- Carries a servo motor on the back of a large robot reducer and closes the reducer's grease room.
- Datum: the reducer's rear face; its axis is horizontal.
- Reducer: 325 mm across; spigot 261.94 mm across and 6 mm high; 24 M12 threads on a 304 mm circle, the first at 7.5°.
- Motor: its face belongs at 74 mm. 180 mm square flange, 114.3 mm pilot, four M12 screws on a 200 mm circle at 45°.
- A turning input shaft, 58 mm across, reaches from the reducer to 62 mm.
- Load: a 40 kg motor whose weight acts about 300 mm from the datum, and its torque, 48 N m rated.
- Grease must be changeable from outside. Dust and oil mist.
- 200 a year, two per robot.

The plate joins a 325 mm round face to a square motor 74 mm away. The load is small for its size: 40 × 9.81 × 0.3 = 118 N m from the motor's weight. Shape and tightness decide. Turned from solid, most of the metal would become chips; at 200 a year a pattern pays, so it is sand-cast in ductile iron and milled on its faces.

It steps in three stages. A 14 mm rim takes the 24 screws. A 280 mm drum leaves room for their heads and rises to 44 mm. A square pad, about 182 mm across at its face, carries the motor at 74 mm. Inside, a room 236 mm wide leaves walls of about 22 mm and a roof of 18 mm.

A 262 mm recess, 8 mm deep, centres the plate on the reducer, and a 114.3 mm bore centres the motor. Two M10 ports in the roof, on opposite sides, let new grease in and old grease out.

CAD program (CadQuery, mm):

```python
"""Shoulder plate. The reducer's rear face, the datum, lies at z = 311, and z runs from it toward the motor."""

import math
import cadquery as cq


def ring(d, count, first=0.0):
    """Places on a pitch circle."""
    angles = [math.radians(first + 360 * k / count) for k in range(count)]
    return [(d / 2 * math.cos(a), d / 2 * math.sin(a)) for a in angles]


DRAFT = 1.2
STOCK = 3
CORE_STOCK = 4
LEAD = 1
CENTRE = [(0, 0)]
PITCH = {3: 0.5, 4: 0.7, 5: 0.8, 6: 1, 8: 1.25, 10: 1.5, 12: 1.75, 16: 2, 20: 2.5}
CLEARANCE = {3: 3.4, 4: 4.5, 5: 5.5, 6: 6.6, 8: 9, 10: 11, 12: 13.5, 16: 17.5}
PORT, PORT_DEPTH = 10, 13  # grease ports
MAIN_FRAME, MAIN_PILOT, MAIN_BOLTS = 180, 114.3, ring(200, 4, 45)
R2_NECK, R2_NECK_Z, PLATE_BOLTS = 325, 287, ring(304, 24, 7.5)
R2_REAR = 262
PLATE_Z = R2_NECK_Z + 24
PLATE_RIM, PLATE_D, PLATE_TOP, PLATE_PILOT, PLATE_ROOM, MOTOR2_Z = 14, 280, 355, 8, (236, 337), 385
PLATE_PORTS = [(105, 0), (-105, 0)]


def level(z):
    return cq.Workplane("XY", origin=(0, 0, z))


def turned(profile):
    """A body of revolution about z from points (radius, z)."""
    return cq.Workplane("XZ").polyline(profile).close().revolve(360, (0, 0), (0, 1))


def pocket(d, mouth, floor, corner, draft=3):
    """The room of a round cast pocket, with a chamfer round its floor."""
    a = math.radians(draft)
    r = d / 2 - abs(floor - mouth) * math.tan(a)
    return turned([
        (0, mouth),
        (d / 2, mouth),
        (r + corner * math.sin(a), floor - math.copysign(corner * math.cos(a), floor - mouth)),
        (r - corner, floor),
        (0, floor),
    ])


def put(body, at):
    tool = body.val()
    return cq.Workplane("XY").pushPoints(at).eachpoint(lambda loc: tool.moved(loc))


def bore(d, mouth, floor, at=CENTRE, lead=0):
    """A round hole or spot face, with a lead-in chamfer at its mouth."""
    entry = [(d / 2 + lead, mouth), (d / 2, mouth + math.copysign(lead, floor - mouth))] if lead else [(d / 2, mouth)]
    return put(turned([(0, mouth), *entry, (d / 2, floor), (0, floor)]), at)


def tapped(size, mouth, floor, at=CENTRE, past=None):
    """A tapped hole; the tap drill goes past the thread, by three pitches if nothing else is said."""
    core = round(size - PITCH[size] + 0.01, 1) / 2
    tip = floor + math.copysign(past or 3 * PITCH[size], floor - mouth)
    return put(turned([(0, mouth), (size / 2, mouth), (size / 2, floor), (core, floor), (core, tip), (0, tip)]), at)


def shoulder_plate_casting():
    flange = level(PLATE_Z - STOCK).circle(R2_NECK / 2).extrude(PLATE_RIM + 2 * STOCK, taper=DRAFT)
    drum = (
        level(PLATE_Z)
        .circle(PLATE_D / 2)
        .extrude(PLATE_TOP - PLATE_Z, taper=2)
        .faces(">Z")
        .edges()
        .fillet(5)
    )
    frame = cq.Sketch().rect(MAIN_FRAME + 4, MAIN_FRAME + 4).vertices().fillet(16)
    seat = level(PLATE_TOP - 1).placeSketch(frame).extrude(MOTOR2_Z + STOCK - PLATE_TOP + 1, taper=2)
    return (
        flange.union(drum)
        .union(seat)
        .cut(pocket(PLATE_ROOM[0], PLATE_Z - STOCK, PLATE_ROOM[1], 4))
        .cut(bore(MAIN_PILOT - 2 * CORE_STOCK, PLATE_Z, MOTOR2_Z + STOCK))
    )


rim = PLATE_Z + PLATE_RIM
plate = (
    shoulder_plate_casting()
    .cut(bore(R2_NECK + 10, PLATE_Z - STOCK, PLATE_Z))
    .cut(bore(R2_REAR, PLATE_Z, PLATE_Z + PLATE_PILOT, lead=LEAD))
    .cut(level(rim).circle((R2_NECK + 10) / 2).circle((PLATE_D + 2) / 2).extrude(STOCK))
    .cut(bore(R2_NECK, MOTOR2_Z + STOCK, MOTOR2_Z))
    .cut(bore(MAIN_PILOT, MOTOR2_Z, MOTOR2_Z - 8, lead=LEAD))
    .cut(bore(CLEARANCE[12], rim, PLATE_Z, PLATE_BOLTS))
    .cut(tapped(12, MOTOR2_Z, MOTOR2_Z - 26, MAIN_BOLTS))
    .cut(tapped(PORT, PLATE_TOP, PLATE_TOP - PORT_DEPTH, PLATE_PORTS,
                past=PLATE_TOP - PLATE_ROOM[1] + STOCK - PORT_DEPTH))
)

result = plate
```
